An 11.8 t punch press stands on six feet, each a 35 mm plate 295 mm long that is welded to the side of a rectangular tube and reaches 170 mm out from it. This part, used in pairs, stiffens the joint between foot and tube. Taking the corner where the foot's top meets the tube as datum, the tube's 8 mm wall rises 123 mm, the last 16 mm of it rounded, and is flat for only 21 mm below; an M30 levelling bolt stands 120 mm out and 107.5 mm along the foot, with a nut to be turned by spanner, and an anchor hole of 24 mm lies 120 mm out and 255 mm along. On an uneven floor four feet may carry everything, 29 kN each. The yearly need is 720.

With 29 kN at 120 mm, each foot puts 3.5 kN m into the tube. Through the foot's edge alone, which meets 21 mm of flat wall, that would be a couple of about 165 kN on an 8 mm wall. An upright plate on top spreads it over 128 mm, and the couple falls to about 27 kN.

The gusset is 25 mm S235 plate, flame cut, since no edge needs a close size and the steel welds easily. It is 107 mm high and stops where the tube's corner starts to round, so the whole upright edge has a flat wall to weld to. It reaches 165 mm out, 5 mm short of the foot's edge, which leaves a ledge for the weld.

Even without the foot's help, a pair sees only 3.47 × 10⁶ / (2 × 25 × 107² / 6) = 36 N/mm². Set 190 mm apart, the two leave 165 mm for the spanner, with the bolt midway. The outer top corner is cut off by 20 mm.

The model, in build123d:

```python
"""Foot gusset."""

import math
from build123d import *

WEB_OUT = 270
FRAME_Z0 = 25
SILL_W = 100
SILL_H = 160
FOOT_Y = 540
FOOT_Z1 = 62
GUSSET_T = 25
ADD = Mode.ADD


def section(axis, level):
    """The plane across an axis; its coordinates are (y, z), (x, z) or (x, y)."""
    return {"x": Plane.YZ.offset(level), "y": Plane.XZ.offset(-level), "z": Plane.XY.offset(level)}[axis]


def profile(plane, corners):
    """A sketch through corners (u, v) or (u, v, radius)."""
    with BuildSketch(plane) as sketch:
        Polygon(*[c[:2] for c in corners], align=None)
        for u, v, r in [c for c in corners if len(c) == 3 and c[2]]:
            fillet(sketch.vertices().sort_by_distance((u, v, 0))[0], r)
    return sketch.sketch


def slab(plane, corners, depth, mode=ADD):
    add(extrude(profile(plane, corners), abs(depth), dir=plane.z_dir * math.copysign(1, depth), mode=Mode.PRIVATE), mode=mode)


def prism(axis, corners, a, b, mode=ADD):
    slab(section(axis, a), corners, (a - b) if axis == "y" else (b - a), mode)


SILL_Y = WEB_OUT + SILL_W

reach, high = FOOT_Y - SILL_Y - 5, FRAME_Z0 + SILL_H - 16 - FOOT_Z1
with BuildPart() as p:
    prism("x", [(0, 0), (reach, 0), (reach, high - 20), (reach - 20, high), (0, high)], -GUSSET_T / 2, GUSSET_T / 2)

result = p.part
```
